Six feet a robot, ten robots a year: 60 pieces, half for the left side and half for the right. Each carries a sticky pad and swings on the end of a spoke. The ankle's centre is the datum.

The spoke is 5.5 mm thick with a rounded end of 4 mm radius. A 2 mm steel pin joins it to the foot; it's held in the foot and free in the spoke. The pad and its backing are a rounded octagon, 28 mm across flats and 3.5 mm thick together, and their face must lie 11 mm below the ankle. The next foot's ankle is 31.2 mm away when both stand flat.

A 1 mm steel peg, parallel to the ankle and 7.4 mm from it, takes a return band of up to 0.9 N. It enters from the side nearest the robot's body, and its free end must stand in the spoke's slot.

The pad pulls with up to 6 N. Low mass helps; no grease.

The pad stack leaves the sole 7.5 mm below the ankle. I make it a disc of 29 mm, which backs the pad and still clears the next foot by 2.2 mm. At 3 mm thick its top is 4.5 mm below the ankle, 0.5 mm under the spoke's end.

Two cheeks straddle the spoke with 0.3 mm on each side. They're 5 mm thick, which gives the pin a long seat. To save mass, each is hollowed from the sole by a slot 3 mm wide, which leaves 1 mm walls and stops 1 mm below the pin's bore. The pad's backing covers the slots.

Hollow cheeks on a thin disc print well in PA12, and 60 a year won't pay for a mould. Each cheek's bore is reamed from its own side, where the tool gets past the disc.

The inner cheek has two peg holes, 7.4 mm either side of the ankle. Only one is used, so the same foot serves left and right. Holes this fine don't print to size, so they're drilled to 1.03 mm from the inner side, and the peg is glued in.

The part in CadQuery (millimetres):

```python
"""Foot. The ankle is the x axis, and +x is the outer side. Two peg holes let one foot serve left and right."""

import math

import cadquery as cq

SIDES = 1, -1  # outer, inner
LEAD_IN = 0.3
HUB_T = 5.5
ANKLE_D = 2
FOOT_D, FOOT_T, FOOT_BACK = 29, 3, 4.5
LEG_EDGE_R = 0.5
CHEEK_L, CHEEK_T, CHEEK_OVER, CHEEK_R = 21.5, 5, 6, 6.5
POCKET_L, POCKET_W, POCKET_TOP = 17, 3, -2  # hollows each cheek from the sole
CHEEK_PLAY, CHEEK_BLEND = 0.3, 0.8
CHEEK_GAP = HUB_T + 2 * CHEEK_PLAY
FOOT_HALF = CHEEK_GAP / 2 + CHEEK_T
BACKING_T, PAD_T = 2, 1.5
SOLE = FOOT_BACK + FOOT_T + BACKING_T + PAD_T
PEG_HOLE_D = 1.03
FOOT_PEG_R = 7.4


def rod(centre, d, x0, x1):
    """A cylinder along x, from x0 to x1."""
    return cq.Workplane("YZ", origin=(x0, *centre)).circle(d / 2).extrude(x1 - x0)


def mouth(centre, d, x, way):
    """The lead-in of a crosswise bore that begins at x and runs that way."""
    return cq.Solid.makeCone(d / 2 + LEAD_IN, d / 2, LEAD_IN, cq.Vector(x, *centre), cq.Vector(way, 0, 0))


foot = (
    cq.Workplane("XY", origin=(0, 0, -FOOT_BACK))
    .circle(FOOT_D / 2)
    .extrude(-FOOT_T)
    .edges(">Z")
    .fillet(LEG_EDGE_R)
)
for x, outer in (-FOOT_HALF, "<X"), (CHEEK_GAP / 2, ">X"):
    cheek = (
        cq.Workplane("XY", origin=(x, 0, -FOOT_BACK))
        .box(CHEEK_T, CHEEK_L, FOOT_BACK + CHEEK_OVER, centered=(False, True, False))
        .edges("|X and >Z")
        .fillet(CHEEK_R)
        .faces(outer)
        .edges("not <Z")
        .fillet(LEG_EDGE_R)
    )
    foot = foot.union(cheek)

# each cheek blends into the disc
arc_mid = CHEEK_BLEND * (1 - math.sqrt(0.5))
blend = (
    cq.Workplane("XZ")
    .moveTo(FOOT_HALF, -FOOT_BACK)
    .lineTo(FOOT_HALF + CHEEK_BLEND, -FOOT_BACK)
    .threePointArc(
        (FOOT_HALF + arc_mid, -FOOT_BACK + arc_mid),
        (FOOT_HALF, -FOOT_BACK + CHEEK_BLEND),
    )
    .close()
    .extrude(CHEEK_L / 2 - LEG_EDGE_R, both=True)
)
foot = foot.union(blend).union(blend.mirror("YZ"))

pockets = (
    cq.Workplane("XY", origin=(0, 0, POCKET_TOP))
    .pushPoints([(side * (CHEEK_GAP + CHEEK_T) / 2, 0) for side in SIDES])
    .slot2D(POCKET_L, POCKET_W, 90)
    .extrude(-SOLE)
)
foot = foot.cut(pockets)

foot = (
    foot.cut(rod((0, 0), ANKLE_D, -FOOT_HALF, FOOT_HALF))
    .cut(mouth((0, 0), ANKLE_D, FOOT_HALF, -1))
    .cut(mouth((0, 0), ANKLE_D, -CHEEK_GAP / 2, -1))
)
for y in -FOOT_PEG_R, FOOT_PEG_R:
    foot = foot.cut(rod((y, 0), PEG_HOLE_D, -FOOT_HALF, 0))

result = foot
```
